When a parachute drone has landed, a servo turns a sear and frees the canopy's steel slug. This block guides both. It hangs under a 6 mm plate with a 10.5 mm hole for the slug. M4 screws come through the plate 12 mm ahead of and 12 mm behind that hole's axis, which is the datum along with the plate's underside. The slug is 9.2 mm in diameter and its foot rests 17 mm down. Its groove, 5.6 mm wide, is centred 9 mm down and 4.8 mm from the axis. The sear is a 4.85 mm hardened pin that lies crosswise in the groove. Its middle has a notch 10 mm long, cut 0.4 mm past the pin's axis, which faces up while the sear holds and is turned towards the slug to free it. The canopy's opening pulls the slug straight up with 1,100 N, and the sear must still turn under 850 N. Fifty a year, outdoors.

The slug's pull lifts the sear against the block, and the block against the plate, so the two screws only locate it. I saw it from 19.05 mm square bar of aluminium 6061-T6, 34 mm long, and coat it against wear.

The slug's seat is 9.5 mm wide and 17 mm deep, with a chamfered mouth. The sear's 5 mm bore crosses 9 mm down, with its axis 4.9 mm from the seat's. That lies just outside the seat's 4.75 mm radius, so the bore's far half stays whole over the full 19 mm. While the sear holds, its notch faces up, so its middle 10 mm don't press on the bore's roof. The 4.5 mm at each end do, beside the seat where the bore is whole all round, with 1,100 / (2 x 4.5 x 4.85) = 25 MPa. That is far below the aluminium's yield strength of about 275 MPa. The bore's near side opens 2.35 mm into the seat, where the sear meets the groove.

The bore is reamed while the bar is still whole. Once the seat was cut, the reamer would run off into its open side.

The M4 threads are 8 mm deep and leave 2.7 mm of wall to the sear's bore.

CAD program (CadQuery, mm):

```python
"""Release block. The riser's slug drops into the seat, and the sear's bore cuts the seat's side."""

import cadquery as cq

GUIDE_THREAD = 8
RISER_BORE = 9.5
RELEASE_BLOCK, RELEASE_SCREWS, SLUG_SEAT = (19.05, 34, 19.05), 12, 17
SEAR_BORE = 5
SEAR_Y = 4.9
SEAR_DROP = 9
SIDES = (-1, 1)


def blind(diameter, depth, pitch=0.0):
    """A drilled hole down from z = 0, with the drill's point; with a pitch it is tapped, and drilled three pitches deeper."""
    core, floor = (diameter - pitch) / 2, -depth - 3 * pitch
    steps = [(core, -depth), (diameter / 2, -depth)] if pitch else []
    return (
        cq.Workplane("XZ")
        .polyline([(0, 0), (0, floor - 0.6 * core), (core, floor), *steps, (diameter / 2, 0)])
        .close()
        .revolve(360, (0, 0), (0, 1))
    )


width, length, height = RELEASE_BLOCK

block = (
    cq.Workplane("XY")
    .rect(width, length)
    .extrude(-height)
    .faces(">Z")
    .workplane(origin=(0, 0, 0))
    .hole(RISER_BORE, SLUG_SEAT)
    .faces(">Z")
    .edges("%CIRCLE")
    .chamfer(0.5)
)

sear = (
    cq.Workplane("YZ")
    .center(SEAR_Y, -SEAR_DROP)
    .circle(SEAR_BORE / 2)
    .extrude(width, both=True)
)
block = block.cut(sear)

for end in SIDES:
    block = block.cut(blind(4, GUIDE_THREAD, 0.7).translate((0, end * RELEASE_SCREWS, 0)))

result = block
```
